- Carries a small sounder just off the edge of a circuit board on a worn device.
- Datum: the board's top face, z up from it; x along the board's edge, which lies at y = −31 mm.
- Two M2 pan-head screws go down through the board at (12.5, −27) and (23.5, −27), driven from above with the sounder in place.
- Sounder: 23 mm across and 11 mm high. Its base centre is at (15, −42, 6), with its axis tilted 36° away from the board.
- The sounder's ears are 35 mm long overall and 6 mm wide, with 2.2 mm tapping screws 29 mm apart along x. The screws reach 5.3 mm below the ears.
- A knock of 30 N may land on the sounder, along its axis.
- Sweat; 20 a year.

Two faces at 36° to each other, both with screws, suit powder printing in PA12: there is no tool to pay back and nothing to bend or join.

The foot is 17 mm long, 7 mm deep and 3.4 mm thick, and it ends flush with the board's edge. From there the body leans outward to the sounder's seat. The sounder's near edge stays nearly 6 mm clear of the screws' axes, so a slim driver reaches them.

The 30 N knock bends the root at the board's edge with about 0.19 N m. Over 17 × 3.4 mm that is about 6 MPa, far below what PA12 bears. The inner corner there is rounded by 2 mm.

Under the ears runs a bar with round ends, 35 × 6 mm and 6 mm deep. Its 1.7 mm pilot holes take the tapping screws' full 5.3 mm. The foot's clearance holes are 2.4 mm.

The part in build123d (millimetres):

```python
"""Bracket. The board's top face lies at z = -12 here; x and y are as in the brief."""

from build123d import *

ELBOW_HEIGHT = 82.2
ELBOW = Pos(0, 0, ELBOW_HEIGHT)
LAMINATE = 3  # thickness of the worn device's cloth; here it only sets how long the hole cutters are
PACK = ELBOW * Location((-51, -75, -37), (123, 22, -4))
BOARD_TOP = -12
BRACKET_SCREWS = [(12.5, -27), (23.5, -27)]
M2_CLEAR = 2.4
PILOT = 1.7
SOUNDER_EARS = 35
SOUNDER_HOLES = 29
SOUNDER_EAR_W = 6
SOUNDER_TILT = 36
SOUNDER = PACK * Pos(15, -42, -6) * Rot(SOUNDER_TILT, 0, 0)
BRACKET_T, BRACKET_FOOT, BRACKET_STEM = 3.4, (-24, -31), (9.5, 26.5)  # the foot: thickness, y and x
SEAT, SEAT_DEEP = (7.5, -3), 6  # the sounder's seat, across its base


def point(place, x=0, y=0, z=0):
    return (place * Pos(x, y, z)).position


def bore_places(places, hole):
    with Locations(*places):
        Cylinder(hole / 2, 4 * LAMINATE, mode=Mode.SUBTRACT)


seat = PACK.inverse() * SOUNDER
heel, toe = BRACKET_FOOT
head = [point(seat, 0, y, z) for y, z in ((SEAT[0], 0), (SEAT[1], 0), (SEAT[1], -SEAT_DEEP))]
with BuildPart() as bracket:
    with BuildSketch(Plane.YZ.offset(BRACKET_STEM[0])) as side:
        Polygon((toe, BOARD_TOP), (heel, BOARD_TOP), (heel, BOARD_TOP + BRACKET_T), (toe, BOARD_TOP + BRACKET_T), *[(p.Y, p.Z) for p in head], align=None)
        fillet(side.vertices().sort_by_distance((toe, BOARD_TOP + BRACKET_T))[0], 2)
    extrude(amount=BRACKET_STEM[1] - BRACKET_STEM[0])
    with BuildSketch(Plane(seat)):  # bosses under the ears
        SlotOverall(SOUNDER_EARS, SOUNDER_EAR_W)
        with GridLocations(SOUNDER_HOLES, 0, 2, 1):
            Circle(PILOT / 2, mode=Mode.SUBTRACT)
    extrude(amount=-SEAT_DEEP)
    bore_places([(x, y, BOARD_TOP) for x, y in BRACKET_SCREWS], M2_CLEAR)

result = bracket.part
```
